A farm drone carries slung loads of up to 100 kg from a single eye under its middle, and this part is that eye. It fastens against the underside of a 4 mm aluminium deck plate, which is the datum, and passes through a plastic cover 21 mm below it, in an opening of 108 × 24 mm; it takes a bow shackle with an 11 mm pin and a 17 mm jaw, and may hang down 80 mm. A full-thrust climb pulls it with 1,520 N, the load should find the middle by itself, and 120 a year are needed for outdoor work.

The shackle's 17 mm jaw sets the thickness at 16 mm. I mill the hanger from 7075-T6 as a flat profile, 100 mm wide and 72 mm high, which puts the whole eye below the cover.

The floor of the eye is a V with 25° flanks. As long as friction stays below 0.46, a steel pin slides down to the middle, where a 7 mm radius takes it. Dry steel on aluminium can reach 0.6, and the pin would then stick on a flank, so pin and floor must be kept greased, which brings friction under 0.2. The bar is thinnest in the middle, at 10 mm. As a simple beam over 90 mm it sees 1,520 × 90 / 4 / 267 mm³ = 128 MPa, far below the alloy's yield.

Two M8 threads, 18 mm deep and 76 mm apart, take screws from above at 760 N each. Between them is a 56 × 14 mm slot, which leaves 6 mm of metal beside each thread.

The part in CadQuery (millimetres):

```python
"""Load hanger."""

import math
import cadquery as cq

PITCH = {3: 0.5, 4: 0.7, 5: 0.8, 6: 1, 8: 1.25}  # ISO metric coarse
HANGER_L, HANGER_T, HANGER_H, HANGER_BAR, HANGER_EYE, HANGER_SCREW, HANGER_THREAD = 100, 16, 72, 10, 14, 38, 18
HANGER_VEE = 25  # degrees of the eye's flanks, down which a shackle slides to the middle


def tapped(points, d, depth):
    """A blind thread down from the current locations, with its core hole three pitches deeper."""
    return points.cboreHole(d - PITCH[d], d, depth, depth + 3 * PITCH[d])


def hanger_body():
    half, low = (HANGER_L - HANGER_EYE) / 2 - HANGER_BAR, HANGER_BAR + HANGER_EYE / 2 - HANGER_H
    high = low + half * math.tan(math.radians(HANGER_VEE))
    eye = (
        cq.Workplane("XZ")
        .polyline([(0, low), (half, high), (-half, high)])
        .close()
        .offset2D(HANGER_EYE / 2)
        .extrude(HANGER_T / 2, both=True)
    )
    slot = (
        cq.Workplane("XZ")
        .center(0, -HANGER_BAR - HANGER_EYE / 2)
        .slot2D(2 * (HANGER_SCREW - HANGER_BAR), HANGER_EYE)
        .extrude(HANGER_T / 2, both=True)
    )
    return (
        cq.Workplane("XZ")
        .center(0, -HANGER_H / 2)
        .rect(HANGER_L, HANGER_H)
        .extrude(HANGER_T / 2, both=True)
        .edges("|Y")
        .edges("<Z")
        .fillet(HANGER_BAR)
        .cut(eye)
        .cut(slot)
    )


hanger = hanger_body().copyWorkplane(cq.Workplane("XY")).rarray(2 * HANGER_SCREW, 1, 2, 1)
hanger = tapped(hanger, 8, HANGER_THREAD)

result = hanger
```
